In a solder wire drawing machine, two duplex roller chains (08B-2) are each tightened by an idler sprocket that is pushed along a 12 mm slot in an 8 mm plate and clamped there by an M10 bolt; this part sits on the bolt and holds the idler at its distance from the plate. Measured from the plate's face, the idler's fixed core, 20 mm across, starts at 14 mm, its turning sprocket at 15 mm, and the chain's middle plane, in which the chain pushes the idler sideways, lies at 25.5 mm, while the chain itself passes no nearer than 24 mm to the bolt's axis. The part carries the bolt's full clamping force, lives in chain oil, and 80 are needed a year.

This is a stiff distance piece between a slotted plate and an idler's core. I turn and drill it from C45 bar, 14 mm long, with a 10.5 mm bore for the M10 bolt.

The outside is 26 mm, wider than the core, because the slot takes away the middle of the seat. After the 0.5 mm chamfers the end face is 25 mm across, so (25 − 12)/2 = 6.5 mm bears on each side of the slot. A 20 mm post would leave only 3.5 mm. The wider foot also resists tipping better, as the chain pushes 25.5 mm out from the plate.

The chain still clears the post by 24 − 13 = 11 mm. The end faces must be parallel to each other, or the sprocket would lean in its chain; the bore is 0.5 mm loose on the bolt and doesn't guide it. The surface is blackened, and the chain oil protects it further.

CAD program (FreeCAD, mm):

```python
"""Short take-up post."""

import FreeCAD as App
import Part
from FreeCAD import Vector

HOUSING_Y1 = 417
HUB_Y = (440, 480)
ROW_PITCH = 13.92
TOOTH_W = 7
IDLER_CORE_L = ROW_PITCH + TOOTH_W + 2
IDLER_POST_D = 26
TAKE_UP_T = 8
CHAIN_Y = [y + (ROW_PITCH + TOOTH_W) / 2 for y in HUB_Y]


def spacer(bore, outside, length):
    piece = Part.makeCylinder(outside / 2, length)
    rims = [e for e in piece.Edges if isinstance(e.Curve, Part.Circle)]
    piece = piece.makeChamfer(0.5, rims)
    return piece.cut(Part.makeCylinder(bore / 2, length + 2, Vector(0, 0, -1)))


WASHERS = {6: (6.4, 12, 1.6), 8: (8.4, 16, 1.6), 10: (10.5, 20, 2), 12: (13, 24, 2.5)}  # ISO 7089
row = 0

result = spacer(WASHERS[10][0], IDLER_POST_D, CHAIN_Y[row] - IDLER_CORE_L / 2 - HOUSING_Y1 - TAKE_UP_T)
Part.show(result)
```
